Front housing for a toy's solar panel, 20,000 a year, used in the sun on dry days.

Datum is the middle of the front face, with z outward and the near edge toward -y.
- Solar laminate: 104 x 69 x 1.6 mm, centred. Leave 99 x 66 in view.
- Back plate: 113.6 x 84.6, corner radius 3.8, from z = -6.5 to -5.3. A melting ridge on its inner face follows a 112.8 x 83.8 rectangle, broken for 2.6 mm at each socket.
- Two spring sockets for 2 mm plug pins, at x = ±6.3, z = -3.4, with mouths at y = -43.9 facing the near edge. Each is 2.2 wide in x, needs 3.8 in z for its jaws, and lies from 1.6 to 6.5 behind the plane of its mouth. Its solder tag runs on 2.6 further, 2 mm off its axis toward either side.

The sockets arrive already wired and are laid in from behind. Children plug and unplug the leads, so the sockets must not move.

Everything is laid in from behind, so the frame is an open tray of ABS, injection moulded and drawn along z. One slide from the near edge cores both 2.2 mm pin holes.

Outside it is 116 x 87 x 6.5 mm, with 5 mm corners and a 2.5 mm rounded front edge. The rim stands 0.1 mm clear of the back plate all round. Inside it a land 0.9 mm wide lies under the plate's ridge, where the two are welded.

The window's sides slope 18 degrees and end at 99 x 66, so the rim shades the cells less at low sun. Two low C-shaped ribs, one round each end, place the laminate with 0.2 mm of room, and silicone beds it.

Each socket has a pocket 2.4 wide and 3.8 deep, with a wall behind it against the plug's push. The near edge swells out by 1 mm round the pins, and the swellings stand 0.5 mm above the front face. The back plate then shuts the sockets in.

The ways for the tag cut the wall behind each socket free on both sides and leave a post 2.2 wide and 3.8 mm high. The plug pushes 1.9 mm above its root. At 1.2 mm thick, like the ribs, ABS would reach its yield of some 40 MPa at about 11 N, which a child easily exceeds. So the post is 2.4 mm thick, back to y = -34.9: it bears about 44 N and stays 0.4 mm off the laminate. It is thicker than the 1.5 mm front wall that it stands on, so a faint sink mark may show there.

The part in FreeCAD (millimetres):

```python
"""Panel frame."""

import math

import FreeCAD as App
import Part
from FreeCAD import Vector

WALL, DRAFT, RIB_DRAFT, LEAD = 1.5, 1, 0.6, 0.4
PLAY = 0.2  # room for the sockets, pins and laminate
FIT = 0.1  # clearance behind the sockets and their tags
LIP_W = 1.1
PIN_D = 2
JACK_L = 6.5
JACK_W = 2.2
JACK_TAIL_L = 2.6
JACK_TAIL_AT = 2
JACK_WAY_W = 1.6
RIB_T = 1.2
JACK_STOP_T = 2.4  # the post behind each socket, which takes the plug's push
PANEL_L, PANEL_W, PANEL_T, PANEL_R, PANEL_EDGE, PANEL_WALL, PANEL_SKIRT = 116, 87, 6.5, 5, 2.5, 1.5, 2
WINDOW_L, WINDOW_W = 99, 66
CELL_L = 104
CELL_W = 69
CELL_T = 1.6
PANEL_JACK_X, PANEL_JACK_Z, PANEL_JACK_OUT, PANEL_BOSS_R = 6.3, -3.4, 1, 3.9
PANEL_JACK_Y = LIP_W - WALL - PANEL_W / 2
BACK_T = 1.2


def outline(length, width, z, x=0, y=0, radius=0):
    """A rectangle round (x, y) at height z, with rounded corners if it has a radius."""
    a, b = length / 2 - radius, width / 2 - radius
    corners = [Vector(x + i * a, y + j * b, z) for i, j in ((1, 1), (-1, 1), (-1, -1), (1, -1))]
    if not radius:
        return Part.makePolygon(corners + corners[:1])
    arcs = [Part.makeCircle(radius, c, Vector(0, 0, 1), 90 * i, 90 * i + 90) for i, c in enumerate(corners)]
    edges = []
    for i, arc in enumerate(arcs):
        following = arcs[(i + 1) % 4]
        edges += [arc, Part.makeLine(arc.Vertexes[-1].Point, following.Vertexes[0].Point)]
    return Part.Wire(edges)


def slab(length, width, z0, z1, x=0, y=0, radius=0, draft=DRAFT):
    """A rib, pad or pocket along z, full size at z0 and smaller toward z1."""
    inset = abs(z1 - z0) * math.tan(math.radians(draft))
    start = outline(length, width, z0, x, y, radius)
    end = outline(length - 2 * inset, width - 2 * inset, z1, x, y, radius - inset if radius else 0)
    return Part.makeLoft([start, end], True, True)


def edges_at(shape, z):
    """The edges whose centres lie at height z."""
    return [e for e in shape.Edges if abs(e.CenterOfMass.z - z) < 1e-3]


def bore(d, mouth, floor, lead=LEAD, taper=0):
    """A round seat along z, d across at its mouth, with a lead-in."""
    way = 1 if floor > mouth else -1
    points = [
        Vector(0, 0, mouth),
        Vector(d / 2 + lead, 0, mouth),
        Vector((d - taper * lead) / 2, 0, mouth + way * lead),
        Vector((d - taper * abs(floor - mouth)) / 2, 0, floor),
        Vector(0, 0, floor),
    ]
    profile = Part.Face(Part.makePolygon(points + points[:1]))
    return profile.revolve(Vector(0, 0, 0), Vector(0, 0, 1), 360)


def jack_pocket(mouth, floor):
    """The open pocket that a socket is laid into, with a way past its back wall for the tag; x is out of the socket, z from mouth to floor."""
    back, tag_end = -JACK_L - FIT, -JACK_L - JACK_TAIL_L - FIT
    pocket = slab(-WALL - back, JACK_W + PLAY, mouth, floor, x=(back - WALL) / 2, draft=RIB_DRAFT)
    ways = [
        slab(back + RIB_T - tag_end, JACK_WAY_W + PLAY, mouth, floor, (back + RIB_T + tag_end) / 2, y, draft=RIB_DRAFT)
        for y in (JACK_TAIL_AT, -JACK_TAIL_AT)
    ]
    return pocket.multiFuse(ways).removeSplitter()


PANEL_JACKS = [
    App.Placement(Vector(x * PANEL_JACK_X, PANEL_JACK_Y, PANEL_JACK_Z), App.Rotation(Vector(1, 0, 0), 90))
    for x in (-1, 1)
]
BACK_TOP = BACK_T - PANEL_T

boss_l = JACK_L + 1
room = slab(PANEL_L - 2 * PANEL_SKIRT, PANEL_W - 2 * PANEL_SKIRT, BACK_TOP, -PANEL_WALL, radius=PANEL_R - PANEL_SKIRT)
room = room.makeFillet(PANEL_EDGE - PANEL_WALL, edges_at(room, -PANEL_WALL))

boss_y = (boss_l - PANEL_W) / 2 - PANEL_JACK_OUT
# swells out of the near edge round each socket
boss_start = boss_y - (boss_l + 1) / 2
boss = Part.makeCylinder(PANEL_BOSS_R, boss_l + 1, Vector(0, boss_start, PANEL_JACK_Z), Vector(0, 1, 0))
boss = boss.fuse(
    Part.makeBox(2 * PANEL_BOSS_R, boss_l + 1, PANEL_T, Vector(-PANEL_BOSS_R, boss_start, PANEL_JACK_Z - PANEL_T))
).removeSplitter()
boss = boss.common(slab(2 * PANEL_BOSS_R - PLAY, boss_l, -PANEL_T, PANEL_T, y=boss_y))

# blends the two bosses into one lip
swell = slab(2 * PANEL_JACK_X, boss_l, -PANEL_T, -PANEL_WALL / 2, y=boss_y + PLAY)
swell = swell.makeFillet(
    PANEL_WALL,
    [e for e in edges_at(swell, -PANEL_WALL / 2) if abs(e.Vertexes[0].Y - e.Vertexes[-1].Y) < 1e-3],
)

frame = slab(PANEL_L, PANEL_W, -PANEL_T, 0, radius=PANEL_R)
frame = frame.makeFillet(PANEL_EDGE, edges_at(frame, 0))
for x in (-PANEL_JACK_X, PANEL_JACK_X):
    frame = frame.fuse(boss.translated(Vector(x, 0, 0)))
frame = frame.fuse(swell).removeSplitter()
frame = frame.cut(room)

# the sockets are laid in ready wired, and the back shuts them in
holder = slab(
    JACK_W + 2 * RIB_T + PLAY,
    JACK_L + JACK_STOP_T - LEAD,
    -PANEL_WALL,
    BACK_TOP,
    y=(JACK_L + JACK_STOP_T + LEAD) / 2 + FIT,
)
pocket = jack_pocket(BACK_TOP, -PANEL_WALL).rotated(Vector(0, 0, 0), Vector(0, 0, 1), -90)
sockets = [Vector(x, PANEL_JACK_Y, 0) for x in (-PANEL_JACK_X, PANEL_JACK_X)]
for at in sockets:
    frame = frame.fuse(holder.translated(at))
frame = frame.removeSplitter()
for at in sockets:
    frame = frame.cut(pocket.translated(at))

frame = frame.cut(
    slab(PANEL_L - 2 * LIP_W, PANEL_W - 2 * LIP_W, -PANEL_T, BACK_TOP, radius=PANEL_R - LIP_W, draft=0)
)
frame = frame.cut(slab(WINDOW_L + 1, WINDOW_W + 1, 0, -PANEL_WALL, draft=18))


def cell_block(length, width):
    """A centred block as deep as the laminate, under the panel's face."""
    return Part.makeBox(length, width, CELL_T, Vector(-length / 2, -width / 2, -PANEL_WALL - CELL_T))


# corners that place the laminate
corners = cell_block(CELL_L + 2 * (PLAY + RIB_T), CELL_W + 2 * (PLAY + RIB_T))
corners = corners.cut(cell_block(CELL_L + 2 * PLAY, CELL_W + 2 * PLAY))
corners = corners.cut(cell_block(CELL_L / 2, PANEL_W))
frame = frame.fuse(corners).removeSplitter()

pin_bore = bore(PIN_D + PLAY, PANEL_JACK_Y + PANEL_W / 2 + PANEL_JACK_OUT, -2 * WALL)
for jack in PANEL_JACKS:
    frame = frame.cut(pin_bore.transformed(jack.toMatrix()))

result = frame.removeSplitter()
Part.show(result)
```
